- The first pair of rolls in a roll former draws flat steel strip in without bending it. This is the upper roll.
- Strip: 110 mm wide, 0.3 to 0.8 mm thick, galvanised or painted, yield strength up to 550 MPa.
- The lower roll has a radius of 72 mm under the strip and turns at 38.25 rpm. Gears turn the upper shaft 36/26 times as fast.
- The shafts stand 124 mm apart for 0.3 mm strip, and the upper one is raised for thicker strip.
- Shaft: 55 mm (g6), with a key 16 x 10 x 70 that stands 4 mm proud.
- Sleeves, 68 mm outside, clamp the roll's ends 65 mm to either side of the strip's middle.
- Force between the rolls: 5 kN, an estimate to be tested.
- Dust settles on strip and rolls.
- One per machine, 40 a year.

Because this pass only pulls, the roll is a plain cylinder. Its radius follows from the closed position: 124 - 72 - 0.3 = 51.7 mm, so 103.4 mm across.

That size also suits the gears. The upper surface runs at π x 0.1034 x 52.96 = 17.2 m/min and the lower one at 17.3 m/min, so both rolls pull the strip and hardly slip on it.

The sleeves set the width of 130 mm, which leaves 10 mm beyond each edge of the strip if it wanders. The ends are chamfered 1 mm.

The roll is turned from C45 and its keyway broached. It is then hardened and chromed against wear by strip and dust, and ground so that the gap is even over the whole width. The bore is 55 mm with 1 mm lead-ins, and its keyway has 0.5 mm corner radii. About 19 mm of steel remains outside the keyway's corners.

The part in build123d (millimetres):

```python
"""Upper roll 1."""

import math
from build123d import *

STRIP_MAX = 0.8
STRIP_T = 0.3
CROWN_HALF, WEB_L, FLANGE_L, BEND_R, WEB_ANGLE = 8, 29.5, 11, 2, 75
FLOWER = {1: (0, 0, 130), 2: (8, 0, 130), 3: (16, 0, 130), 4: (24, 0, 130), 5: (31, 8, 130),
          6: (38, 16, 110), 7: (44, 24, 110), 8: (50, 33, 110), 9: (56, 42, 110), 10: (62, 52, 110), 11: (68, 62, 110),
          12: (74, 71, 80), 13: (80, 80, 80), 14: (WEB_ANGLE, WEB_ANGLE, 80)}
CROWN_D, STEP_UP = 144, 0.25  # first lower roll at the crown, and its growth each pass
RIM_RELIEF = 0.5  # of the lower rolls, outside the strip's edge
SIDE_RELIEF = 0.1  # of the rolls that bend the strip, growing down the webs and whole along the flanges; this flat roll has none and nips the strip's whole width
CENTRES = 124
SHAFT_D = 55
LEAD_IN = 1
ROLL_KEY = (16, 10, 70, 6, 4.3)
KEYWAY_R = 0.5
DIE_CORNER = 0.6
CUT = Mode.SUBTRACT
SIDES = (1, -1)


def outline(points, plane=Plane.XY):
    """A closed sketch; a third number rounds that corner."""
    with BuildSketch(plane) as sketch:
        with BuildLine():
            Polyline(*[p[:2] for p in points], close=True)
        make_face()
        for u, v, radius in (p for p in points if len(p) == 3):
            fillet(sketch.vertices().sort_by_distance((u, v, 0))[0], radius)
    return sketch.sketch


def prism(points, plane, length, mode=Mode.ADD):
    extrude(outline(points, plane), length, dir=plane.z_dir, mode=mode)


def turn(points, mode=Mode.ADD):
    """A body of revolution about z, from diameters and heights."""
    revolve(outline([(d / 2, *rest) for d, *rest in points], Plane.XZ), Axis.Z, mode=mode)


def plain_bore(d, z, lead=LEAD_IN):
    turn([(0, z[0]), (d + 2 * lead, z[0]), (d, z[0] + lead), (d, z[1] - lead), (d + 2 * lead, z[1]), (0, z[1])], CUT)


def keyed_bore(d, key, z):
    plain_bore(d, z)
    half, floor = key[0] / 2, d / 2 + key[4]
    prism([(0, -half), (floor, -half, KEYWAY_R), (floor, half, KEYWAY_R), (0, half)], Plane.XY.offset(z[0]), z[1] - z[0], CUT)


def bend_arc(centre, radius, start, end):
    """Three points of a bend between two angles from the vertical; a face that lies beyond the centre keeps a small radius."""
    ways = [Vector(math.sin(angle), math.cos(angle)) for angle in (start, (start + end) / 2, end)]
    kept = max(radius, DIE_CORNER)
    return [centre + ways[1] * ((radius - kept) / math.cos((end - start) / 2)) + way * kept for way in ways]


def hat_face(web, flange, lift, beyond=0, ease=0):
    """One half of the face that lies lift above the strip's underside, from the crown's middle outward; from the web's foot on it lies ease higher, unless the strip is still flat.

    Lines are two points and arcs three: (across, height above the crown's underside)."""
    a, b = math.radians(web), math.radians(web - flange)
    normal = lambda angle: Vector(math.sin(angle), math.cos(angle))
    along = lambda angle: Vector(math.cos(angle), -math.sin(angle))
    neutral, outer = BEND_R + STRIP_MAX / 2, BEND_R + STRIP_MAX
    web_l = WEB_L + neutral * math.radians(WEB_ANGLE - web)
    flange_l = FLANGE_L + neutral * math.radians(WEB_ANGLE - flange) + beyond
    if not web:
        return [[Vector(0, lift), Vector(CROWN_HALF + web_l + flange_l, lift)]]
    crown = bend_arc(Vector(CROWN_HALF, -BEND_R), BEND_R + lift, 0, a)
    parts = [[Vector(0, lift), crown[0]], crown]
    if not flange:
        return parts + [[crown[2], crown[2] + along(a) * (web_l + flange_l) + normal(a) * ease]]
    centre = crown[2] + along(a) * web_l + normal(a) * (outer - lift)
    foot = bend_arc(centre, outer - lift - ease, a + math.pi, b + math.pi)
    return parts + [[crown[2], foot[0]], foot, [foot[2], foot[2] + along(b) * flange_l]]


def draw_hat(parts, lay):
    """Draws both halves of such a face; lay puts a point into the sketch."""
    crown = parts[0][1]
    Line(lay(-crown.X, crown.Y), lay(crown.X, crown.Y))
    for s in SIDES:
        for points in parts[1:]:
            (Line if len(points) == 2 else ThreePointArc)(*[lay(s * p.X, p.Y) for p in points])


def crown_radius(number):
    return (CROWN_D + (number - 1) * STEP_UP) / 2


number = 1
number = number
lift = STRIP_MAX
radius_at = lambda height: CENTRES + STRIP_MAX - STRIP_T - crown_radius(number) - height

web, flange, width = FLOWER[number]
face = hat_face(web, flange, lift, 3, SIDE_RELIEF if lift else -SIDE_RELIEF)
edge = face[-1][1]
rim = radius_at(edge.Y if lift else edge.Y - RIM_RELIEF)
ramp = [] if lift else [(rim, edge.X + 1)]
with BuildPart() as roll:
    with BuildSketch(Plane.XZ):
        with BuildLine():
            draw_hat(face, lambda u, v: (radius_at(v), u))
            side = [(radius_at(edge.Y), edge.X), *ramp, (rim, width / 2 - 1), (rim - 1, width / 2), (0, width / 2)]
            Polyline(*side, *[(r, -z) for r, z in side[::-1]])
        make_face()
    revolve(axis=Axis.Z)
    keyed_bore(SHAFT_D, ROLL_KEY, (-width / 2, width / 2))

result = roll.part
```
